Two battery leads, each 3.5 mm thick, come up through the lower deck of an outdoor drone and need shelter from rain. With y to the rear from the craft's centre and z up from that deck, they rise at y = 63.8, x = ±3.6, from a slot 21 x 9 mm, and bend forward into the frame, where their tops reach z = 9.5. The lower deck runs back to y = 71, where it is 30 mm wide. The upper deck, at z = 20, stops at y = 49. M2.5 bolts pass through both at y = 43.5, x = ±12.5, and must not squeeze the decks together. Locating holes of 2.2 mm lie at the same y, at x = ±19.8 below and x = 0 above. Arm sockets on either side leave 47 mm. One goes on each of 3,000 drones a year.

The cover has to reach well past the upper deck, so it brings its own roof. I mould it in ASA, which weathers well, with 1.5 mm walls.

It is 44 mm wide between the arm sockets and narrows to 28 mm at y = 70.5, inside the lower deck's edge, which closes it from below. The slot ends at y = 68.3, so it is covered.

From y = 55 the roof falls at 35 degrees and sheds water to the rear. Above the rising leads its inside is still 12 mm up, against 9.5 mm for their highest point. A full-height box would cover them too, but with more plastic and a blunt end.

Two bosses take the bolts' clamping between the decks, with ribs to the side walls. Two pegs below and one above place the hood. The open front end leans back by 3 degrees, so the mould's halves can shut on each other there.

The model, in CadQuery:

```python
"""Tail hood."""

from math import cos, radians, sin, tan
import cadquery as cq

WALL = 1.5  # moulded and cast walls
DRAFT, SHOW_DRAFT = 0.5, 1  # on faces that fit, and on faces that show
SHUT_DRAFT = 3  # on the edges of notches and open ends, where a mould's halves shut on each other
M25_CLEAR = 2.8
PEG_D = 2
PEG_H = 1.4
DECK_H = 20
POD_IN, POD_KNEE, POD_OUT, POD_W = 39, 49, 56, 44
POD_BOLT_Y, POD_BOLT_PITCH, POD_BOSS = 43.5, 25, 6.6
POD_PEG_PITCH = 39.6
HOOD_OUT, HOOD_NOSE, HOOD_SLOPE = 70.5, 28, 35


def lean(height, angle=DRAFT):
    """How far a drafted wall moves over that height."""
    return height * tan(radians(angle))


def both_sides(half):
    """A closed outline from its right half."""
    return half + [(-x, y) for x, y in reversed(half)] + half[:1]


def turned(*profile):
    """A solid of revolution about z from (radius, height) points."""
    return cq.Workplane("XZ").polyline(profile).close().revolve(360, (0, 0), (0, 1))


def peg(way=1):
    """Locates a moulding in a plate's hole; it points up, or with -1 down."""
    return turned((0, 0), (PEG_D / 2, 0), (PEG_D / 2, way * (PEG_H - 0.5)), (PEG_D / 2 - 0.35, way * PEG_H), (0, way * PEG_H))


def bolt_hole():
    """Through a moulding between the plates; two drafted pins meet halfway."""
    waist, mouth = M25_CLEAR / 2, M25_CLEAR / 2 + lean(DECK_H / 2)
    return turned((0, 0), (mouth, 0), (waist, DECK_H / 2), (mouth, DECK_H), (0, DECK_H))


def pod_body(inset=0):
    """A pod's outside, or with an inset its room, which is open below and toward the craft's centre; y runs outward."""
    half = [
        (POD_W / 2 - inset, POD_IN - inset),
        (POD_W / 2 - inset, POD_KNEE - inset / 5),
        (HOOD_NOSE / 2 - inset * 2 / 3, HOOD_OUT - inset),
    ]
    outline = cq.Sketch().polygon(both_sides(half)).vertices("not <Y").fillet(3 - inset)
    body = cq.Workplane("XY").placeSketch(outline).extrude(DECK_H - inset, taper=SHOW_DRAFT)

    slope = cq.Plane((0, POD_OUT - 1, DECK_H), (1, 0, 0), (0, sin(radians(HOOD_SLOPE)), cos(radians(HOOD_SLOPE))))
    body = body.cut(cq.Workplane(slope).workplane(offset=-inset).rect(200, 200).extrude(100))
    if inset:
        body = (
            body.edges()
            .filter(lambda e: e.Center().y > POD_IN + 1 and min(v.Z for v in e.Vertices()) > 1)
            .fillet(WALL / 2)
        )

    open_end = cq.Plane((0, POD_IN, 0), (1, 0, 0), (0, -1, lean(1, SHUT_DRAFT)))  # the open end leans back
    return body.cut(cq.Workplane(open_end).rect(200, 200).extrude(100))


shell = pod_body().cut(pod_body(WALL))

# ribs from the bosses to the side walls
ribs = (
    cq.Workplane("XY", origin=(0, POD_BOLT_Y, DECK_H - WALL))
    .workplane(invert=True)
    .rarray((POD_BOLT_PITCH + POD_W) / 2 - 1, 1, 2, 1)
    .rect((POD_W - POD_BOLT_PITCH) / 2 - 1, 1.2)
    .extrude(DECK_H / 2, taper=DRAFT)
)
shell = shell.union(ribs)

boss = turned((0, 0), (POD_BOSS / 2 - lean(DECK_H), 0), (POD_BOSS / 2, DECK_H - WALL), (0, DECK_H - WALL))
for s in (-1, 1):
    place = (s * POD_BOLT_PITCH / 2, POD_BOLT_Y, 0)
    shell = shell.union(boss.translate(place)).cut(bolt_hole().translate(place))

# pegged to both plates
post = turned((0, 0), (0.7 * PEG_D, 0), (0.7 * PEG_D + lean(DECK_H), DECK_H - WALL), (0, DECK_H - WALL))
for s in (-1, 1):
    place = (s * POD_PEG_PITCH / 2, POD_BOLT_Y, 0)
    shell = shell.union(post.translate(place)).union(peg(-1).translate(place))
shell = shell.union(peg().translate((0, POD_BOLT_Y, DECK_H)))

result = shell
```
